Please design the running wheel of a stair-climbing robot, 200 a year. It has to fold round the edge of a 180 mm step and grip it, and it always climbs turning the same way.

The hub gives you a drum of 100 mm diameter and 34 mm length, between a flange and a loose disc, both 150 mm across. Six sleeves of 8 mm diameter run from flange to disc on a 118 mm circle. Six M4 studs with nuts cross the wheel on a 272 mm circle, each 9° on from a sleeve. The axle stands 145 mm above the ground when unloaded. There is 45 mm of width at the rim.

Each wheel carries 228 N on the flat, turns at up to 110 rpm and takes 60 N m at peak. It runs outdoors, wet and gritty. Fitters must be able to see which way round it goes.

The wheel has to be soft in the radius and still pass 60 N m. I mould it in one piece from natural rubber at 85 Shore A. All openings run straight through, so two mould halves can part in the middle of the tread.

Eighteen spokes, 11 mm wide, sweep through 30° from hub to rim, so they bend and do not stand as columns. The openings are 61 mm deep, but the spokes fold into them: 18 x 82 x 11 = 16 200 mm² of rubber in a ring of 40 800 mm², about 28 mm thick when packed against the hub. That leaves some 30 mm for the 8 mm tread to move inward. Their corners have 2.5 mm radii against tearing. The studs cross where a spoke runs into the rim, because the tread alone is too thin.

At the hub the rubber is 35.5 mm thick, so the disc squeezes it by 1.5 mm. The bores are 2.5 % under size and grip drum and sleeves. Each sleeve passes 60/(6 x 0.059) = 170 N, about 0.6 MPa on the rubber.

The sweep makes direction matter, so an arrow is sunk 0.5 mm into each face. Tyre life on step edges is to be tested.

The model, in FreeCAD:

```python
"""Flexible wheel."""

import math
import FreeCAD as App
import Part
from FreeCAD import Vector

WHEEL_R = 145
CLEAR = {3: 3.4, 4: 4.5, 5: 5.5, 6: 6.6, 8: 9}
TYRE_W = 34
TREAD = 8
SPOKES, SPOKE_W = 18, 11
SPOKE_ARC = ((72, -18), (108, -7), (140, 12))  # radius and angle of root, middle and tip
STUD_R, STUD_ANGLE = 136, 9
DISC_R = 75
CLAMP_R = 59
DRUM_R = 50
STRETCH_FIT = 0.975  # of the tyre's bores, on drum and sleeves
BEAD, CLAMP_SLEEVE = 0.75, (8, 1)  # the disc squeezes the tyre's beads and lands on six sleeves
Z = Vector(0, 0, 1)
SIDES = (1, -1)


def circle(radius, count=4, start=45):
    turns = [math.radians(start + 360 * k / count) for k in range(count)]
    return [(radius * math.cos(t), radius * math.sin(t)) for t in turns]


def boss(d, low, high, centre=(0, 0)):
    return Part.makeCylinder(d / 2, high - low, Vector(*centre, low))


def both_sides(points):
    """An outline from its right half."""
    return [*points, *((-u, v) for u, v in reversed(points))]


def polar(shape, count):
    """Copies of a shape, evenly spread around the axle."""
    return [shape.rotated(Vector(0, 0, 0), Z, 360 * k / count) for k in range(count)]


def slot_arc(points, width, low, high):
    """A round-ended slot along a counterclockwise arc through three points."""
    root, middle, tip = points
    whole = Part.Circle(root, middle, tip)
    centre, radius = whole.Center, whole.Radius
    inner = [centre + (p - centre) * ((radius - width / 2) / radius) for p in points]
    outer = [centre + (p - centre) * ((radius + width / 2) / radius) for p in points]
    root_end = root - Z.cross(root - centre) * (width / 2 / radius)
    tip_end = tip + Z.cross(tip - centre) * (width / 2 / radius)
    wire = Part.Wire([
        Part.Arc(*outer).toShape(),
        Part.Arc(outer[2], tip_end, inner[2]).toShape(),
        Part.Arc(*reversed(inner)).toShape(),
        Part.Arc(inner[0], root_end, outer[0]).toShape(),
    ])
    wire.translate(Vector(0, 0, low))
    return Part.Face(wire).extrude(Vector(0, 0, high - low))


# gaps between the spokes
reach = TYRE_W / 2 + 1
ring = boss(2 * (WHEEL_R - TREAD), -reach, reach).cut(boss(2 * (DISC_R + 1), -reach - 1, reach + 1))
spoke = slot_arc([Vector(*circle(r, 1, angle)[0], 0) for r, angle in SPOKE_ARC], SPOKE_W, -reach - 1, reach + 1)
gaps = ring.cut(polar(spoke, SPOKES))
gap = min(gaps.Solids, key=lambda s: s.CenterOfMass.x)  # clear of the ring's seam
corners = [
    e for e in gap.Edges
    if abs(e.CenterOfMass.z) < 1e-3
    and min(abs(math.hypot(e.CenterOfMass.x, e.CenterOfMass.y) - r) for r in (DISC_R + 1, WHEEL_R - TREAD)) < 1e-2
]
gap = gap.makeFillet(2.5, corners)

# 85 Shore A; drawn unloaded, it sinks 11 under a quarter of the laden robot
wheel = boss(2 * WHEEL_R, -TYRE_W / 2, TYRE_W / 2)
wheel = wheel.makeFillet(2.5, [e for e in wheel.Edges if isinstance(e.Curve, Part.Circle)])
wheel = wheel.cut(polar(gap, SPOKES))
wheel = wheel.cut([boss(CLEAR[4], -reach, reach, p) for p in circle(STUD_R, 6, STUD_ANGLE)])

bead = TYRE_W / 2 + BEAD
wheel = wheel.fuse(boss(2 * DISC_R - 10, -bead, bead)).removeSplitter()
wheel = wheel.cut(boss(2 * DRUM_R * STRETCH_FIT, -bead - 1, bead + 1))
wheel = wheel.cut([boss(CLAMP_SLEEVE[0] * STRETCH_FIT, -bead - 1, bead + 1, p) for p in circle(CLAMP_R, 6, 0)])

arrow = [(0, 12), *both_sides([(4.5, 3), (1.5, 3), (1.5, -12)])]
for s in SIDES:  # under the disc, an arrow shows the way it turns to climb
    low, high = sorted((s * (bead - 0.5), s * bead))
    points = [Vector(v, CLAMP_R - u, low) for u, v in arrow]
    face = Part.Face(Part.makePolygon([*points, points[0]]))
    wheel = wheel.cut(face.extrude(Vector(0, 0, high - low)))

result = wheel
Part.show(result)
```
